Please design the end plate of a damper cage, for a four-pole generator rotor running at 1,800 rpm. One lies against each end of the laminated core: 800 a year.

It must join 24 round aluminium bars into one electrical cage. All dimensions are from the shaft's axis.
- Bars: 10 mm diameter, six to a pole, on radius 188, 9° apart and symmetrical about each pole. They stand 7 mm out of the core at each end.
- Coils are wound round the poles, so the plate may not show outside the core's section: poles 130 wide out to 155, then shoes 224 wide, out to radius 197.5.
- A flat steel bar, 60 × 20, passes through each shoe, centred 165 from the axis.
- The shaft has a collar of 122 mm diameter at one end.

Insulating packers lie against its outer face, on the poles only, from 70 to 154 from the axis. Allow 25% overspeed and varnish baked at winding temperatures.

A cage works best when current can also pass from pole to pole. So I make one plate for all four poles, not four segments: a cross that follows the core's outline exactly and leaves the coils their room.

Aluminium 1350 is nearly pure. It conducts well and welds to bars of aluminium. The plate is 5 mm thick, so each bar's end stands 2 mm proud for the weld. Laser cutting suits a flat part with this outline at 800 a year.

Bar holes are 10.3 mm and leave 4.3 mm to the rim. The slots for the steel bars are 60.3 × 20.3, with about 7 mm of metal between them and the nearest bar holes. The bore is 126, which clears the collar by 2 mm all round, so the same plate fits both ends.

Spinning stress is bearable. At 125% speed, 2,250 rpm, each pole of the plate pulls outward with about 1.7 kN. It hangs on two necks between the bore and the corners, each 30 × 5 mm and at 45° to the pull: 1.2 kN on each, or about 8 MPa. The 3 mm corners may raise that threefold locally, to about 24 MPa; 1350 softened by welding yields at about 28 MPa. The core's own holes hold the bars.

The model, in OpenSCAD:

```openscad
// Damper plate. Joins the damper bars of all four poles to a cage.

$fn = 96;

STATOR_BORE = 200;
AIR_GAP = 2.5;
POLE_W = 130;
POLE_R = 3;  // in the corners between the poles
SHOE_W = 224;
SHOE_Z = 155;
END_PLATE_T = 5;
DAMPER_D = 10;
DAMPER_RING_R = 188;
SUPPORT_W = 60;
SUPPORT_T = 20;
COLLAR_D = 122;

// Repeats a shape evenly about the shaft.
module evenly(count) {
    for (k = [0 : count - 1])
        rotate(360 * k / count) children();
}

module pole_outline() {
    offset(r = -POLE_R) offset(delta = POLE_R)
        evenly(4)
            translate([-POLE_W / 2, 0])
                square([POLE_W, STATOR_BORE]);
    evenly(4)
        translate([-SHOE_W / 2, SHOE_Z])
            square([SHOE_W, STATOR_BORE - SHOE_Z]);
}

module damper_holes() {
    evenly(4)
        for (k = [0 : 5])
            rotate(9 * k - 22.5)
                translate([DAMPER_RING_R, 0])
                    circle(d = DAMPER_D + 0.3);
}

module support_slots() {
    evenly(4)
        translate([0, SHOE_Z + SUPPORT_T / 2])
            square([SUPPORT_W + 0.3, SUPPORT_T + 0.3], center = true);
}

// The rotor's section, with the holes for damper bars and flat support bars.
module four_poles(bore) {
    difference() {
        intersection() {
            pole_outline();
            circle(r = STATOR_BORE - AIR_GAP, $fn = 360);
        }
        circle(d = bore, $fn = 180);
        damper_holes();
        support_slots();
    }
}

// The shaft runs along x.
rotate([90, 0, 90])
    linear_extrude(height = END_PLATE_T)
        four_poles(COLLAR_D + 4);
```
